On the left table of a dispensing robot, a product nest must be exchangeable and return to the same place. You design the upper layer of its fixture; 300 a year.

Datum: midway between the table's two pins, an 8 mm pin 62.5 in front and a 6 mm pin 62.5 behind. They reach 8 mm into your part. The layer below has M4 inserts at ±63 across and ±85 along.

The nest's centre lies 4 to the left and 5 in front of datum. About that centre it has screws for M4 at ±17, ±62 and 5 mm dowels at (-28, -50) and (28, 50). It covers 100 x 164, and is 132 wide over the middle 112 of its length.

The needle reaches 115 to the left, 115 to the front and 185 to the rear. Nest and product weigh up to 10 kg, and the operator presses with about 100 N. Uncured silicone gets on everything.

Two pins of different size allow the fixture on one way round only. The 8 mm pin gets a reamed 8.02 hole. The 6 mm pin gets a slot 6.02 wide and 8 long, so it stops rotation without fighting the first pin over their spacing.

The plate is 156 x 228. Its front edge lies 114 from datum, just inside the needle's reach, and there is room round the nest for the four screws at ±63, ±85.

Phenolic laminate is about half as heavy as aluminium, which helps a part that is lifted on and off, and it is routed from sheet. At 10 thick it lets the nest's M4 screws engage two diameters of thread. The nest's dowels sit tight in 4.98 holes.

Two further screw holes lie near the front, and two M4 threads in the front edge.

CAD program (FreeCAD, mm):

```python
"""Left fixture plate."""

import FreeCAD as App
import Part
from FreeCAD import Vector

DOWN = Vector(0, 0, -1)
FRONT = Vector(0, -1, 0)
PITCH = {3: 0.5, 4: 0.7, 5: 0.8, 6: 1, 8: 1.25}
CLEAR = {3: 3.4, 4: 4.5, 5: 5.5, 6: 6.6, 8: 9}
SEAT, SLIP = ({d: round(d + play, 2) for d in (4, 5, 6, 8)} for play in (-0.02, 0.02))  # reamed for ISO 2338 m6 pins: tight, and to slide on
ROUND_PIN, SLOT_PIN, PIN_SLOT_L = (8, -62.5), (6, 62.5), 8  # diameter and y; they differ, so a fixture goes on one way only
FIXTURE_W = 156
FIXTURE_L = 228
FIXTURE_T = 10
FIXTURE_SCREWS = [(x, y) for x in (-63, 63) for y in (-85, 85)]
FIXTURE_SPARES, FIXTURE_EDGE_HOLES = [(-63, -98), (63, -98)], (-25, 25)
NEST_DOWELS = [(-28, -50), (28, 50)]
NEST_AT = (-4, -5)
NEST_SCREWS = [(x, y) for x in (-17, 17) for y in (-62, 62)]


def level(points, z, about=(0, 0)):
    return [Vector(about[0] + x, about[1] + y, z) for x, y in points]


def holes(shape, way, points, d, depth):
    return shape.cut([Part.makeCylinder(d / 2, depth, point, way * -1) for point in points])


def blind_threads(shape, way, points, m, depth):
    shape = holes(shape, way, points, m, depth)
    return holes(shape, way, points, m - PITCH[m], depth + 3 * PITCH[m])


def slot(centre, length, width, depth):
    """A slot along y, cut upwards from its centre."""
    r = width / 2
    s = length / 2 - r
    a, b = centre + Vector(r, -s, 0), centre + Vector(r, s, 0)
    c, d = centre + Vector(-r, s, 0), centre + Vector(-r, -s, 0)
    outline = Part.Wire([
        Part.LineSegment(a, b).toShape(),
        Part.Arc(b, centre + Vector(0, length / 2, 0), c).toShape(),
        Part.LineSegment(c, d).toShape(),
        Part.Arc(d, centre + Vector(0, -length / 2, 0), a).toShape(),
    ])
    return Part.Face(outline).extrude(Vector(0, 0, depth))


def fixture_blank():
    """The table's pins locate both layers of a fixture, one in a reamed hole, the other in a slot; they end 2 below the top of this one."""
    blank = Part.makeBox(FIXTURE_W, FIXTURE_L, FIXTURE_T, Vector(-FIXTURE_W / 2, -FIXTURE_L / 2, 0))
    blank = blank.makeFillet(4, [e for e in blank.Edges if e.BoundBox.ZLength > FIXTURE_T / 2])
    blank = holes(blank, DOWN, [Vector(0, ROUND_PIN[1], 0)], SLIP[ROUND_PIN[0]], FIXTURE_T)
    return blank.cut(slot(Vector(0, SLOT_PIN[1], 0), PIN_SLOT_L, SLIP[SLOT_PIN[0]], FIXTURE_T))


plate = fixture_blank()
plate = holes(plate, DOWN, level(FIXTURE_SCREWS + FIXTURE_SPARES, 0), CLEAR[4], FIXTURE_T)
plate = holes(plate, DOWN, level(NEST_SCREWS, 0, NEST_AT), 4, FIXTURE_T)
plate = holes(plate, DOWN, level(NEST_DOWELS, 0, NEST_AT), SEAT[5], FIXTURE_T)
plate = blind_threads(plate, FRONT, [Vector(x, -FIXTURE_L / 2, FIXTURE_T / 2) for x in FIXTURE_EDGE_HOLES], 4, 10)

result = plate
Part.show(result)
```
